The key turns this core of a wafer lock. Depths from its face; mm.

- Handle: mouth Ø17, shoulder at 3.2, bore Ø13 to 28.5, then Ø9, sealed by a 6.5 × 1.5 O-ring. A recess below the shoulder, radius 8.2 × 1.5 deep, must stop it 180° apart.
- Face cover: 0.3 sheet, Ø16.2 outside, rolled under the head.
- Wafers: five, 5 × 0.8, at 6 to 16, pitch 2.5; retainer 5 × 1.2 at 22.5. All slide across. Each has a Ø1.8 spring, 8.5 long free, 3.45 beside the centreline, pressing a tab that rests 3.3 past the axis.
- Key: blade 6.5 × 2 × 20.5, side groove 2 × 0.7; shoulder 8.8 wide stops on the face.
- Bolt: top at 38.2, slot 4.7 wide, 2.4 deep; needs 2.4 stroke per half turn.
- Loads: 0.3 N·m; 100 N pull.
- Keyway water must pass to the bore's floor. Wires must not reach the retainer.
- 100,000 yearly.

So many slots and pockets call for casting. The plug is die-cast in zinc, its tail turned for the O-ring, then tumbled and passivated. Cross slots, spring pockets and the inner keyway all open along one line, for the die's slides.

The body is Ø12.8, with 1.5 mm webs between wafer slots. Spring pockets alternate from side to side: in one row only 0.5 mm would remain between them.

A rib in the keyway's mouth fits the key's groove, so a 2 mm blade without the groove stays out, and the key enters one way up. The keyway ends at 20.8 in a 1 mm wall, which shields the retainer. Two flats and a gutter, 0.8 deep, lead water past it; whether a thin wire can follow is to be tested.

A lug 3 wide under the collar stops the half turn. The tail's Ø8.85 journal backs a Ø4.5 pin set 1.2 off centre, which gives the bolt its 2.4 mm. The pin's end is chamfered to find the slot.

The part in FreeCAD (millimetres):

```python
"""Plug."""

import math

import FreeCAD as App
import Part
from FreeCAD import Vector

DRAFT, CORE_DRAFT = 1, 0.6  # on short or machined cast walls; on those that guide as cast
PLAY = 0.2  # between cast faces that slide, both sides together
STOCK = 0.3  # a side, on cast faces that are turned
BAR_H = 10
NECK_L = 21.5
PLUG_SINK = 0.8
PLUG_BORE = 13
TAIL_BORE = 9
FIT = 0.15  # between turned faces that run, with room for the plating
ORING_GAP = 1.2
ORING_GROOVE = 2
CROWN = NECK_L + BAR_H
FACE = CROWN - PLUG_SINK
BOLT_AT = 7.5  # the bolt's top, below the end of the handle's neck, which lies FACE below the plug's face
PIN_D, PIN_L, THROW = 4.5, 2.4, 1.2  # the plug's off-centre pin
CAP_D, CAP_T, CAP_BEND = 16.2, 0.3, 0.6
DISH_D, DISH_FLOOR_D, DISH_DEPTH = 6.5, 2.5, 1
HEAD_D, HEAD_H = CAP_D - 2 * CAP_T, 2.2
COLLAR_D, COLLAR_AT = 14, 3.2  # the plug bears on this
PLUG_D, PLUG_L = PLUG_BORE - PLAY, 24.5
RELIEF_AT, RELIEF_DEPTH = 5.5, 0.8  # two flats and a gutter lead water down to the bore's floor
CHANNEL_END = 20.8  # the keyway ends at a wall, which hides the retainer
TAIL_D, TAIL_END = 5, FACE + BOLT_AT - 2 * PLAY
JOURNAL_D, JOURNAL_L = TAIL_BORE - FIT, 5  # backs the pin; the ring in its middle seals the keyway off
LUG_W, LUG_H, LUG_R = 3, 1.3, 7.8  # ends the key's turn
CODE = (1, 2, 1, 0, 0)  # steps cut into the key, from its shoulder on
FIRST_WAFER = 6
WAFER_PITCH = 2.5
WAFER_AT = [FIRST_WAFER + k * WAFER_PITCH for k in range(len(CODE))]
WAFER_W = 5
WAFER_T = 0.8
WAFER_OUT = 1.7  # how far its spring pushes a wafer off the middle
MOUTH_L = FIRST_WAFER - WAFER_T / 2
TAB_AT = 1.6
TAB_TO = 4.6
RETAINER_AT = 22.5
RETAINER_T = 1.2
SPRING_Y, POCKET_D, POCKET_FLOOR = 3.45, 2, -3.5
SLOTS = [(at, WAFER_T, (-1) ** k) for k, at in enumerate(WAFER_AT)] + [(RETAINER_AT, RETAINER_T, -1)]  # depth, thickness, the spring's side
KEY_T = 2
BLADE_W = 6.5
FLUTE_W = 2
FLUTE_DEPTH = 0.7
FLUTE_AT = 0.8


def tan(degrees):
    return math.tan(math.radians(degrees))


def turned(*outline):
    """Revolves an outline of (radius, z) about the z axis."""
    # drawn on the -x side, so that the seam falls in the open side of the keyway
    points = [Vector(-radius, 0, z) for radius, z in outline]
    face = Part.Face(Part.makePolygon(points + points[:1]))
    return face.revolve(Vector(0, 0, 0), Vector(0, 0, 1), 360)


def rectangle(centre, u, v):
    """A rectangular wire about its centre, with sides along the vectors u and v."""
    corner = centre - (u + v) * 0.5
    return Part.makePolygon([corner, corner + u, corner + u + v, corner + v, corner])


def flared(x, length, y, z, width, height, draft=CORE_DRAFT):
    """A rectangular core along x, from its small end at x; a negative length runs towards -x."""
    growth = 2 * abs(length) * tan(draft)
    small = rectangle(Vector(x, y, z), Vector(0, width, 0), Vector(0, 0, height))
    large = rectangle(Vector(x + length, y, z), Vector(0, width + growth, 0), Vector(0, 0, height + growth))
    return Part.makeLoft([small, large], True, True)


def keyway_mouth():
    """The dish, and the warded keyway as far as the first wafer."""
    length, width, growth = BLADE_W + PLAY, KEY_T + PLAY, MOUTH_L * tan(CORE_DRAFT)
    corner_r = 0.3
    u, v = Vector(length - 2 * corner_r, 0, 0), Vector(0, width - 2 * corner_r, 0)
    inner = rectangle(Vector(0, 0, -MOUTH_L), u, v).makeOffset2D(corner_r)
    outer = rectangle(Vector(0, 0, 0), u, v).makeOffset2D(corner_r + growth)
    # the ward runs in the key's groove
    ward_y = FLUTE_DEPTH - KEY_T - PLAY / 2
    ward = Part.makeLoft([
        rectangle(Vector(FLUTE_AT, ward_y, -MOUTH_L), Vector(FLUTE_W - PLAY, 0, 0), Vector(0, KEY_T, 0)),
        rectangle(Vector(FLUTE_AT, ward_y, 0), Vector(FLUTE_W - PLAY - 2 * growth, 0, 0), Vector(0, KEY_T - 2 * growth, 0)),
    ], True, True)
    dish = turned((0, 0), (0, -DISH_DEPTH), (DISH_FLOOR_D / 2, -DISH_DEPTH), (DISH_D / 2, 0))
    return Part.makeLoft([inner, outer], True, True).cut(ward).fuse(dish)


def key_channel():
    """Behind the mouth the keyway is open to one side; the key's spine bears on its floor"""
    return flared((BLADE_W + PLAY) / 2, -PLUG_D, 0, -(FIRST_WAFER + CHANNEL_END) / 2,
                  KEY_T + PLAY, CHANNEL_END - FIRST_WAFER)


def plug_casting():
    journal_r, journal = JOURNAL_D / 2 + STOCK, JOURNAL_L - TAIL_END
    plug = turned(
        (0, 0), (HEAD_D / 2, 0), (HEAD_D / 2, -HEAD_H), (COLLAR_D / 2, -HEAD_H), (COLLAR_D / 2, -COLLAR_AT), (PLUG_D / 2, -COLLAR_AT),
        (PLUG_D / 2, 0.5 - PLUG_L), (PLUG_D / 2 - 0.5, -PLUG_L), (TAIL_D / 2 + 0.5, -PLUG_L - 0.2), (TAIL_D / 2, -PLUG_L - 0.7),
        (TAIL_D / 2, journal + 0.5), (journal_r, journal), (journal_r, -TAIL_END), (0, -TAIL_END - journal_r * tan(DRAFT)),
    )
    # both rims of the head; a full circle has a single vertex
    rims = [e for e in plug.Edges if len(e.Vertexes) == 1 and abs(e.Vertexes[0].X) > HEAD_D / 2 - 0.01]
    plug = plug.makeFillet(CAP_BEND, rims)

    # stop lug
    lug_z = -COLLAR_AT - LUG_H
    lug = Part.makeCylinder(LUG_R, LUG_H, Vector(0, 0, lug_z)).common(
        Part.makeBox(LUG_W, HEAD_D, LUG_H, Vector(-LUG_W / 2, -HEAD_D, lug_z))
    )
    pin_z = -TAIL_END - PIN_L
    pin = Part.makeCylinder(PIN_D / 2, PIN_L, Vector(0, -THROW, pin_z))
    pin = pin.makeChamfer(0.4, [e for e in pin.Edges if e.CenterOfMass.z < pin_z + 0.1])
    plug = plug.fuse(lug).fuse(pin)

    # gutter from the keyway, past its end wall
    plug = plug.cut(flared(RELIEF_DEPTH - PLUG_D / 2, -PLUG_D / 2, 0, -RETAINER_AT, KEY_T, 2 * WAFER_PITCH, DRAFT))

    # flats and cross slots
    for length in (PLUG_D, -PLUG_D):
        for y in (-PLUG_D / 2, PLUG_D / 2):
            plug = plug.cut(flared(0, length, y, -RELIEF_AT - PLUG_L / 2, 2 * RELIEF_DEPTH, PLUG_L))
        for at, thick, _ in SLOTS:
            plug = plug.cut(flared(0, length, 0, -at, WAFER_W + PLAY, thick + PLAY))

    # spring pockets
    reach = TAB_TO + PLAY - SPRING_Y
    for at, thick, side in SLOTS:
        floor = Vector(POCKET_FLOOR, side * SPRING_Y, -at)
        pocket = Part.makeCone(POCKET_D / 2, POCKET_D / 2 + PLUG_D * tan(CORE_DRAFT), PLUG_D, floor, Vector(1, 0, 0))
        pocket.rotate(floor, Vector(1, 0, 0), 90 * side)  # turns the seam into the slot
        # the tab's tip runs in a groove of the pocket's wall
        groove = flared(TAB_AT - WAFER_OUT - 2 * PLAY, PLUG_D, side * (SPRING_Y + reach / 2), -at, reach, thick + PLAY)
        plug = plug.cut(pocket).cut(groove)

    return plug.cut(keyway_mouth()).cut(key_channel())


r, root = JOURNAL_D / 2, TAIL_BORE / 2 - ORING_GAP
top, low = (JOURNAL_L + ORING_GROOVE) / 2 - TAIL_END, (JOURNAL_L - ORING_GROOVE) / 2 - TAIL_END
result = plug_casting().cut(
    turned((r, top + JOURNAL_L), (r, top), (root, top), (root, low), (r, low), (r, 0.3 - TAIL_END), (r - 0.3, -TAIL_END),
           (PLUG_D, -TAIL_END), (PLUG_D, top + JOURNAL_L))
).removeSplitter()
Part.show(result)
```
